Water for a robot's mop seeps out of its tank through felt wicks, 1.6 mm thick and 6 mm long. Each wick needs a holder that fits a plain 3 mm hole in the tank's floor, which is 2 mm thick, and seals there under 65 mm of water, when the tank is full to the brim of its filler. The top of the mop cloth lies 1 mm below the tank's underside, and the wick has to touch it. The holder is pushed in by hand from below, and must stay put when the cloth is pulled off. It stands in water with household cleaner for years. With four in every robot, the yearly number is 200,000.

A soft plug can seal, hold itself and grip the wick in one piece, so I press it from silicone, which stands up to water and cleaner.

The neck is 3.3 mm thick for the 3 mm hole, and this squeeze makes the seal. Above the tank's floor it swells to 3.9 mm, so pulling at the cloth doesn't draw it out; a taper above that leads it in.

The head below is 5 mm across and 1 mm thick. It stops the plug at the right depth and just reaches the cloth, so a wick that stands out a little touches it.

The bore is 1.9 mm for a 1.6 mm wick, because silicone that is squeezed keeps its volume: in the 3 mm hole the bore closes to 1.3 mm if the neck can't lengthen, and to about 1.55 mm if it can. There it holds the felt, which keeps at least two thirds of its section, and makes water pass through it and not round it. A bore of 1.5 mm would close to between 0.6 and 1.2 mm: the wick would hardly go in, and keep about half its section at best.

The part in CadQuery (millimetres):

```python
"""Drip outlet."""

import cadquery as cq

THIN = 2.0
DRIP_HEAD_D = 5
DRIP_D = 3
WICK = (1.6, 6)

r, head, bore = DRIP_D / 2 + 0.15, DRIP_HEAD_D / 2, WICK[0] / 2 + 0.15  # the tank's hole squeezes the neck, and so closes the bore on the wick
outlet = (
    cq.Workplane("XZ")
    .polyline([(bore, -1), (head - 0.6, -1), (head, -0.5), (head, 0), (r, 0), (r, THIN), (r + 0.3, THIN), (r + 0.3, THIN + 0.4), (r - 0.3, THIN + 1.8), (bore, THIN + 1.8)])
    .close()
    .revolve(360, (0, 0, 0), (0, 1, 0))
)

result = outlet
```
